Front wall of a floor box that tilts a racing seat; it carries two gear drives and the riveted skin. Positions are x/z from centre plane and underside, mirrored; y runs back from the front face.

The 1 mm skin's outer corners: 165/0, 230/39, 230/96, 110/131, 50.5/131, 33.5/111; one rivet sits at x 157, y 42. Drives at 76/82: a turning 38 mm output, four M6 on an 80 mm circle, 30° off level, 6 mm stop pins at 57/54 and 57/110. A 4 mm plate backs each, on M5 at 124/41.5, 152/47, 145/68, 153/89.

M8 at 176/30.5, 176/70.5 (springs); M6 at 19/72, 19/94 (centre beams); M8 in the side at y 24, z 67; M4 for the nose at 88/25.5, 88/118, 64/128 (y −13.5), 35/0 (y 12.5). On the left only: C14 inlet −123.5/23, M4 earth stud −89/35.5. Cables: 0/30, 0/68, 51/30.

Load: 2,500 N upright per drive, 41.5 ahead. 1,000 yearly.

Nearly everything in the box meets at this wall, so one flat blank should place all the holes. I laser-cut it from 2 mm DC01 and fold it; 1,000 a year doesn't pay for a press tool. The backing plates take the drives' heavy load, so the wall itself can stay thin.

The outline lies 1 mm inside the skin's outer faces. Tabs fold rearward along it for the rivets, most of them 19 mm long. The side tabs are 36 mm, because the M8 nut at y 24 needs room. A strip 19 mm wide runs on from each shoulder tab to y 49 and takes the rivet at y 42. Two small tabs fold forward for the top of the nose.

Each output turns in a 41 mm hole, 1.5 mm clear all round. The M8 threads in the sides and the M4 and M3 ones are pressed-in nuts, as 2 mm of sheet holds too little thread. Cable holes are sized for rubber grommets: 16 mm round on the centre line, 54 × 16 mm slots beside it. The wall is powder-coated, with the earth point, the holes for rivets, stop pins and pressed-in nuts, and the screw lands left bare.

The model, in build123d:

```python
"""Front wall."""

import math
from build123d import *

SIDES = (-1, 1)
SKIN_T = 1
WALL_T = 2
PLATE_T = 4
HEAVY_T = 8
CLEAR = {3: 3.4, 4: 4.5, 5: 5.5, 6: 6.6, 8: 9, 10: 10.5, 12: 12.5}  # clearance holes
RIVET_HOLE = 3.3
STUD_HOLE = 4
CLINCH_HOLE = {3: 4.2, 4: 5.4, 5: 6.4, 6: 8.7, 8: 10.5}  # self-clinching nuts
BOX_L = 253
CHINE, SIDE_LOW, SIDE_HIGH = (165, 0), (230, 39), (230, 96)
HUMP_OUT, HUMP_IN, CHANNEL = (110, 131), (50.5, 131), (33.5, 111)
SECTION = [(0, 0), CHINE, SIDE_LOW, SIDE_HIGH, HUMP_OUT, HUMP_IN, CHANNEL, (0, CHANNEL[1])]
BOTTOM, FLANK, SIDE, SHOULDER, HUMP, SLOPE, FLOOR = range(7)  # the faces between those corners
TAB_L, SIDE_TAB_L, RIVET_Y = 19, 36, 11
WALL_TABS = [(BOTTOM, 68, 135), (FLANK, 179, 219), (SHOULDER, 121, 215), (HUMP, 77, 103), (SLOPE, 38, 46)]
WALL_RIVET_X = {BOTTOM: (78, 126), FLANK: (188, 210), SHOULDER: (129, 171, 206), HUMP: (85,), SLOPE: (42,), FLOOR: (8, 20)}
SHOULDER_RIVET_X, SHOULDER_RIVET_Y, SHOULDER_STRIP = 157, (42, 125, 208), (148, 166)  # a row along each shoulder
SIDE_TAB_Z, MIDDLE_TAB_X, FLOOR_TAB_X = (45, 89), 43, 26
MOUNT_Y, MOUNT_Z, MOUNT_RIVET_Z = (24, 145.5, 228), 67, 15  # three M8 threads a side of the box, the first of them in this wall
INLET_AT, INLET_CUT, INLET_PITCH = (-123.5, 23), (27.5, 20), 40  # IEC 60320 C14, screwed
WALL_STUD_AT = (-89, 35.5)
GROMMET_D, GROMMET_Z, OVAL_L, OVAL_X = 16, (30, 68), 54, 51
SHAFT_X, SHAFT_Z = 76, 82
REDUCER_PCD = 80
DRIVE_PLATE_SCREWS = [(124, 41.5), (152, 47), (145, 68), (153, 89)]
HUB_D = 38
STOP_PIN, STOP_PIN_PCD, STOP_PIN_ANGLE = (6, 14), 68, 56  # two spring pins a drive take the 5 kN of its end stop into wall and backing plate
STUD_Z = 50.5
BRACKET_SCREW_X = 176
BRACKET_PITCH = 40
KEEL_Z = 83
KEEL_SCREWS = (19, 22)
NOSE_L = 102
NOSE_TOP = 109.5
NOSE_SCREW_X = 88
NOSE_TOP_SCREWS = [(NOSE_SCREW_X, -83.5), (64, -13.5)]
TONGUE_SCREW = (35, 12.5)
NOSE_REAR_SCREW_Z = (25.5, 118)
X, Y, Z = Vector(1, 0, 0), Vector(0, 1, 0), Vector(0, 0, 1)
DOWN = (Align.CENTER, Align.CENTER, Align.MAX)


def outline(corners, radii=0):
    """A flat face through the corners, each rounded by its radius as far as its edges allow."""
    points = [Vector(c) for c in corners]
    radii = radii if isinstance(radii, list) else [radii] * len(points)
    rounds = []
    for k, (p, r) in enumerate(zip(points, radii)):
        back, ahead = points[k - 1] - p, points[(k + 1) % len(points)] - p
        u, v = back.normalized(), ahead.normalized()
        half = math.radians(u.get_angle(v)) / 2
        if not r or half > math.radians(89.5):
            rounds.append([p])
            continue
        reach = min(r / math.tan(half), 0.45 * back.length, 0.45 * ahead.length)
        rounds.append([p + u * reach, p + (u + v).normalized() * reach * (1 - math.sin(half)) / math.cos(half), p + v * reach])
    edges = []
    for k, arc in enumerate(rounds):
        edges.append(Edge.make_line(rounds[k - 1][-1], arc[0]))
        if len(arc) == 3:
            edges.append(Edge.make_three_point_arc(*arc))
    return Face(Wire(edges))


def inset(points, t):
    """The open line through the points, moved t to its left."""
    points = [Vector(p) for p in points]
    normals = [Z.cross(b - a).normalized() for a, b in zip(points, points[1:])]
    return [p + (m + n) * t / (1 + m.dot(n)) for p, m, n in zip(points, normals[:1] + normals, normals + normals[-1:])]


def area_normal(points):
    return sum((a.cross(b) for a, b in zip(points, points[1:] + points[:1])), Vector()).normalized()


def folded(t, inward, web, *legs, corner=2):
    """Sheet metal feature: a web and its legs, given by their corners on one face of the sheet, with the metal toward inward.
    A leg's first two corners are its bend line. Bends have an inside radius of t, and a relief where they end within an edge."""
    sheets = [([[Vector(p), corner] for p in web], Vector(inward).normalized())]
    bends = []
    for leg in legs:
        a, b, *rest = (Vector(p) for p in leg)
        choices = []
        for corners, normal in sheets:
            for k in range(len(corners)):
                p, q = corners[k][0], corners[(k + 1) % len(corners)][0]
                way = (q - p).normalized()
                first, last = sorted((a, b), key=lambda v: v.dot(way))
                if abs((a - p).dot(normal)) < 1e-3 and (b - a).cross(way).length < 1e-3 and (first - p).dot(way) > -1e-3 and (q - last).dot(way) > -1e-3:
                    choices.append(((a - p).cross(way).length, corners, normal, k, p, q, way, first, last))
        _, corners, normal, k, p, q, way, first, last = min(choices, key=lambda c: c[0])
        into_web = area_normal([c[0] for c in corners]).cross(way)
        into_leg = area_normal([a, b, *rest]).cross((b - a).normalized())
        angle = (-into_web).get_angle(into_leg)
        toward = 1 if into_leg.dot(normal) > 0 else -1
        radius = 2 * t if toward > 0 else t
        setback = radius * math.tan(math.radians(angle) / 2)
        ends = []
        for end, vertex, out in ((first, p, -way), (last, q, way)):
            ends.append([[end + into_web * setback, 0]])
            if (end - vertex).length > 1e-3:
                wide, deep = max(t, 1.5), end + into_web * (setback + max(0.75 * t, 1.5))
                ends[-1] += [[deep, wide / 2], [deep + out * wide, wide / 2], [p + way * (end - p).dot(way) + out * wide, 0]]
        turned = corners[k + 1 :] + corners[: k + 1]  # from q round to p
        corners[:] = turned[len(ends[1]) == 1 : len(turned) - (len(ends[0]) == 1)] + ends[0][::-1] + ends[1]
        hinge = into_leg.cross(into_web).normalized()
        sheets.append(([[a + into_leg * setback, 0], [b + into_leg * setback, 0], *([p, corner] for p in rest)], normal.rotate(Axis((0, 0, 0), hinge), angle)))
        root = [first + into_web * setback, last + into_web * setback]
        bends.append((outline(root + [v + normal * t for v in root[::-1]]), Axis(root[0] + normal * toward * radius, hinge), angle))
    plates = [Solid.extrude(outline([c[0] for c in corners], [c[1] for c in corners]), normal * t) for corners, normal in sheets]
    add(plates[0].fuse(*plates[1:], *(Solid.revolve(face, angle, axis) for face, axis, angle in bends), tol=1e-5))


def leg(a, b, reach):
    """A rectangular leg on the bend line a to b."""
    a, b = Vector(a), Vector(b)
    return [a, b, b + reach, a + reach]


def mirrored(half):
    """The corners of a right half, followed by those of the left."""
    return [*half, *[(-p[0], *p[1:]) for p in map(tuple, half[::-1]) if p[0]]]


def holes(places, d, deep):
    """Round holes under fasteners."""
    with Locations(*[place * Pos(0, 0, 0.5) for place in places]):
        Cylinder(d / 2, deep + 0.6, align=DOWN, mode=Mode.SUBTRACT)


def spot(at, out):
    """Place of a fastener: on the face that it bears on, z pointing out of that face."""
    return Location(Plane(origin=at, z_dir=out))


def pair(at, out):
    """A fastener on the left and on the right."""
    at, out = Vector(at), Vector(out)
    return [spot((s * at.X, at.Y, at.Z), (s * out.X, out.Y, out.Z)) for s in SIDES]


def raised(places, by):
    return [place * Pos(0, 0, by) for place in places]


def on_box(face, x, y, depth=0):
    """A point on a face of the box, or depth under it, and the face's outward normal. On the upright side x is the height."""
    a, b = (Vector(p[0], y, p[1]) for p in SECTION[face : face + 2])
    out = Y.cross(b - a).normalized()
    return a + (b - a) * ((x - a.Z) / (b.Z - a.Z) if face == SIDE else (x - a.X) / (b.X - a.X)) - out * depth, out


def box_tab(face, start, end, y, reach):
    return leg(on_box(face, start, y, SKIN_T)[0], on_box(face, end, y, SKIN_T)[0], Y * reach)


def left_and_right(corners):
    return [[Vector(s * p[0], p[1], p[2]) for p in map(tuple, corners)] for s in SIDES]


def sloping(front, rear):
    """A face that runs straight across, through two points (y, z); its normal points up."""
    return Plane(origin=(0, *front), x_dir=X, z_dir=X.cross(Vector(0, *rear) - Vector(0, *front)))


def on_slope(face, x, y, depth=0):
    """The point of such a face above (x, y), or depth under it."""
    return Vector(x, y, face.origin.Z - ((y - face.origin.Y) * face.z_dir.Y + depth) / face.z_dir.Z)


WALL = [(p.X, p.Y) for p in inset(SECTION, SKIN_T)]  # the walls' outline, inside the skin
NOSE_HUMP = sloping((-NOSE_L, NOSE_TOP), (0, HUMP_IN[1]))


def circle(pcd, angles):
    return [(pcd / 2 * math.cos(math.radians(a)), pcd / 2 * math.sin(math.radians(a))) for a in angles]


REDUCER_HOLES = circle(REDUCER_PCD, (30, 150, 210, 330))
STOP_HOLES = [(x, z) for x, z in REDUCER_HOLES if x > 0]
STOP_PIN_HOLES = circle(STOP_PIN_PCD, (-STOP_PIN_ANGLE, STOP_PIN_ANGLE))


def wall_rivets(y):
    return [p for face, xs in WALL_RIVET_X.items() for x in xs for p in pair(*on_box(face, x, y))]


FRONT_RIVETS = wall_rivets(RIVET_Y) + pair((TONGUE_SCREW[0], SIDE_TAB_L - 10, 0), -Z) + pair(*on_box(SHOULDER, SHOULDER_RIVET_X, SHOULDER_RIVET_Y[0]))
MOUNTS = [pair(*on_box(SIDE, MOUNT_Z, y)) for y in MOUNT_Y]
MOUNT_RIVETS = [[p for s in SIDES for p in pair(*on_box(SIDE, MOUNT_Z + s * MOUNT_RIVET_Z, y))] for y in MOUNT_Y]
PLATE_SCREWS = [p for x, z in DRIVE_PLATE_SCREWS for p in pair((x, 0, z), -Y)]
REDUCER_SCREWS = [p for x, z in STOP_HOLES for p in pair((SHAFT_X + x, 0, SHAFT_Z + z), -Y)]
STOP_SCREWS = [p for x, z in STOP_HOLES for p in pair((SHAFT_X - x, -HEAVY_T, SHAFT_Z + z), -Y)]
STOP_PINS = [p for x, z in STOP_PIN_HOLES for p in pair((SHAFT_X - x, -HEAVY_T, SHAFT_Z + z), -Y)]
BRACKET_SCREWS = [p for s in SIDES for p in pair((BRACKET_SCREW_X, -PLATE_T, STUD_Z + s * BRACKET_PITCH / 2), -Y)]
KEEL_FRONT_SCREWS, KEEL_REAR_SCREWS = ([p for s in SIDES for p in pair((KEEL_SCREWS[0], y, KEEL_Z + s * KEEL_SCREWS[1] / 2), out)] for y, out in ((0, -Y), (BOX_L, Y)))
INLET = Location(Plane(origin=(INLET_AT[0], 0, INLET_AT[1]), x_dir=X, z_dir=-Y))
INLET_SCREWS = [INLET * Pos(s * INLET_PITCH / 2, 0, 3) for s in SIDES]
WALL_STUD = [spot((WALL_STUD_AT[0], 0, WALL_STUD_AT[1]), -Y)]
WALL_GROMMETS = [spot((0, 0, z), -Y) for z in GROMMET_Z]
HUMP_FRONT_SCREWS, HUMP_REAR_SCREWS = (pair(on_slope(NOSE_HUMP, *at), NOSE_HUMP.z_dir) for at in NOSE_TOP_SCREWS)
TONGUE_SCREWS = pair((*TONGUE_SCREW, 0), -Z)
NOSE_SCREWS = [p for z in NOSE_REAR_SCREW_Z for p in pair((NOSE_SCREW_X, -WALL_T, z), -Y)]


def wall_blank(y, way, middle_tab, *more):
    """A wall with the tabs that the skin is riveted to, folded toward the inside of the box."""
    tabs = [box_tab(face, a, b, y, way * TAB_L) for face, a, b in WALL_TABS] + [box_tab(SIDE, *SIDE_TAB_Z, y, way * SIDE_TAB_L)]
    middle = [box_tab(BOTTOM, -MIDDLE_TAB_X, MIDDLE_TAB_X, y, way * middle_tab), box_tab(FLOOR, -FLOOR_TAB_X, FLOOR_TAB_X, y, way * TAB_L)]
    folded(WALL_T, Y * way, mirrored([(x, y, z) for x, z in WALL[1:-1]]), *middle, *(t for tab in [*tabs, *more] for t in left_and_right(tab)))


x, y = NOSE_TOP_SCREWS[1]
root, tip = (on_slope(NOSE_HUMP, 0, at, SKIN_T + WALL_T) for at in (0, y - 6.5))
with BuildPart() as wall:
    wall_blank(0, 1, SIDE_TAB_L, leg(root + X * (x - 7), root + X * (x + 7), tip - root))
    for strip in left_and_right(box_tab(SHOULDER, *SHOULDER_STRIP, TAB_L, SHOULDER_RIVET_Y[0] + 7 - TAB_L)):
        inward = area_normal(strip) * (1 if strip[0].X < 0 else -1)
        extrude(outline(strip, [0, 0, 2, 2]), amount=WALL_T, dir=inward)
    with BuildSketch(Plane.XZ):
        with Locations([(s * SHAFT_X, SHAFT_Z) for s in SIDES]):
            Circle(HUB_D / 2 + 1.5)
        with Locations([(s * OVAL_X, GROMMET_Z[0]) for s in SIDES]):
            SlotOverall(OVAL_L, GROMMET_D)
        with Locations(INLET_AT):
            RectangleRounded(*INLET_CUT, 2)
    extrude(amount=-WALL_T, mode=Mode.SUBTRACT)
    holes(WALL_GROMMETS, GROMMET_D, WALL_T)
    holes(FRONT_RIVETS + MOUNT_RIVETS[0], RIVET_HOLE, SKIN_T + WALL_T)
    holes(MOUNTS[0], CLINCH_HOLE[8], SKIN_T + WALL_T)
    holes(REDUCER_SCREWS + raised(STOP_SCREWS, -HEAVY_T) + KEEL_FRONT_SCREWS, CLEAR[6], WALL_T)
    holes(BRACKET_SCREWS, CLEAR[8], PLATE_T + WALL_T)
    holes(PLATE_SCREWS, CLEAR[5], WALL_T)
    holes(NOSE_SCREWS + HUMP_REAR_SCREWS + TONGUE_SCREWS, CLINCH_HOLE[4], 2 * WALL_T)
    holes(INLET_SCREWS, CLINCH_HOLE[3], 3 + WALL_T)
    holes(WALL_STUD, STUD_HOLE, WALL_T)
    holes(STOP_PINS, STOP_PIN[0], HEAVY_T + WALL_T)

result = wall.part
```
